Needed: twelve small wheels for the carriage of an aquarium cleaner, which rolls between the glass and a wall.
- The tyre is a bought rubber ring with a 4 mm cord and a 21 mm bore. Stretched on, it must measure 30 mm outside and not creep round.
- The axle is 5 mm thick with a flat 0.5 mm deep. The wheel must not slip on it. Under the eight wheels that stay on for good, the axle is also knurled beside the flat, 0.15 mm deep. The other four, at the lower ends of the front axles, sit on a plain flat with an E-clip below them.
- Eight of them sit in pairs, face to face, and their tyres must not rub on each other.
- None carries more than about 3 N. At worst a single wheel passes on its axle's whole torque, 0.054 N m.
- It works in damp air at 20 rpm.

The tyre fixes the rim. A 4 mm cord that measures 30 mm outside has an inner diameter of 22 mm. I make the bottom of the groove 22.2 mm, so the ring is stretched by nearly 6 % and grips. The groove is round like the cord and 0.8 mm deep below the 23.8 mm rim, enough to guide the ring while the rubber stands 3.1 mm proud.

A thickness of 4.4 mm is 0.4 more than the cord, and that is the gap between two tyres in a pair.

The bore is D-shaped and 0.05 mm tighter than the axle, so the flat takes the torque. A printed bore can miss its size by more than that 0.05 mm, so I don't count on the press to hold the wheel in place: the knurl bites into eight of the bores, and the E-clips keep the other four wheels from dropping off. Six holes of 4.4 mm lie between hub and rim. They leave 2.5 mm round the bore and 1.7 mm under the groove, plenty for 3 N. Twelve of these don't pay for a mould, so they're printed in PA12 powder.

The model, in CadQuery:

```python
"""Wheel."""

import math
import cadquery as cq

EDGE = 0.3  # lead-in and edge chamfer of the printed pieces
PRESS = 0.05  # interference on the diameter
TYRE_D = 30  # an O-ring 21 x 4, as it lies stretched on its wheel
TYRE_CORD = 4
TYRE_GRIP = 0.1  # on the radius
AXLE_D = 5
AXLE_FLAT = 0.5  # depth of the flats
WHEEL_T = 4.4
WHEEL_D = 23.8
WHEEL_HOLES = 6
WHEEL_HOLE = 4.4
WHEEL_HOLE_R = 7.2


def d_bore():
    """The bore that is pressed on an axle, with its flat towards +y."""
    r = (AXLE_D - PRESS) / 2
    flat = r - AXLE_FLAT
    half = math.sqrt(r**2 - flat**2)
    return (
        cq.Workplane("XY")
        .moveTo(-half, flat)
        .threePointArc((0, -r), (half, flat))
        .close()
        .extrude(WHEEL_T, both=True)
    )


bore_mouths = cq.selectors.BoxSelector(
    (-AXLE_D / 2, -AXLE_D / 2, -WHEEL_T),
    (AXLE_D / 2, AXLE_D / 2, WHEEL_T),
    boundingbox=True,
)

tyre = (
    cq.Workplane("XZ")
    .moveTo((TYRE_D - TYRE_CORD) / 2 + TYRE_GRIP, 0)
    .circle(TYRE_CORD / 2)
    .revolve(360, (0, 0, 0), (0, 1, 0))
)

wheel = (
    cq.Workplane("XY")
    .circle(WHEEL_D / 2)
    .extrude(WHEEL_T / 2, both=True)
    .cut(tyre)
    .faces(">Z")
    .workplane(origin=(0, 0, 0))
    .polarArray(WHEEL_HOLE_R, 0, 360, WHEEL_HOLES)
    .hole(WHEEL_HOLE)
    .cut(d_bore())
    .faces("|Z")
    .edges(bore_mouths)
    .chamfer(EDGE)
)

result = wheel
```
